Seal for both ends of a plastic instrument housing under a drone, which is hosed down after use and opened for service.
- The housing's rim is a frame, 84 × 74 mm outside with 10 mm corners and 78 × 68 mm inside with 7 mm corners. Its centre lies 4 mm above the instrument's axis.
- Four screw bosses widen it inward, at (±36, ±22) from that axis. Each is 10 mm high and reaches in to x = ±31.
- In each boss sits an M3 insert with a metal flange, 6 mm across and 2 mm high. The flat part opposite is drawn down onto these flanges, so the gap is always 2 mm.
- The opposite part is thin plastic at one end: little force is available to squeeze the seal. Round each screw it has a steel sleeve, which bears on the insert's flange.
- At the other end the opposite part is metal, with a round hole of 62 mm on the instrument's axis.
- 60 a year.

With a fixed gap of 2 mm, only thickness and softness are left to choose. I take closed-cell foam sheet, 3 mm thick. It is squeezed by 1 mm, a third, which takes up unevenness in a printed rim. Solid rubber squeezed that far would bow a thin cover between its four screws; foam yields with little force, and its closed cells don't soak up water.

The outline is the rim's own, so the seal uses the full 3 mm of wall and lies in place by eye. Only at the metal end, in the middle of the lower side, is less of it squeezed: the round hole reaches 31 mm down from the axis and the rim runs from 30 to 33 mm, so 2 mm are left to seal, as much as on the inside of the screw holes.

At the bosses it widens too. There the holes are 6 mm, the size of the insert flanges, so the screws' force passes metal to metal and the foam can't be crushed. Beside each hole 3 mm of foam remain on the outside and 2 mm on the inside.

A laser cuts it from sheet, so 60 a year need no die.

CAD program (CadQuery, mm):

```python
"""Probe gasket."""

import cadquery as cq

BODY_W = 84
BODY_Z = (-33, 41)
BODY_R = 10
BODY_T = 3
BODY_SCREW = (36, 22)
GASKET_T = 3
STOP_D = 6
BODY_BOSS = 10


def corners(x, y):
    return [(x, y), (-x, y), (-x, -y), (x, -y)]


def body_section(inset=0):
    return (
        cq.Workplane("XY")
        .pushPoints([(0, sum(BODY_Z) / 2)])
        .rect(BODY_W - 2 * inset, BODY_Z[1] - BODY_Z[0] - 2 * inset)
        .extrude(GASKET_T)
        .edges("|Z")
        .fillet(BODY_R - inset)
    )


def body_rim():
    """The body's end face, with the bosses of its four screws."""
    bosses = (
        cq.Workplane("XY")
        .pushPoints(corners(BODY_W / 2, BODY_SCREW[1]))
        .rect(BODY_W - 2 * BODY_SCREW[0] + BODY_BOSS, BODY_BOSS)
        .extrude(GASKET_T)
        .edges("|Z")
        .fillet(3)
    )
    opening = body_section(BODY_T).cut(bosses)
    return body_section().cut(opening)


result = (
    body_rim()
    .pushPoints(corners(*BODY_SCREW))
    .circle(STOP_D / 2)
    .cutThruAll()
)
```
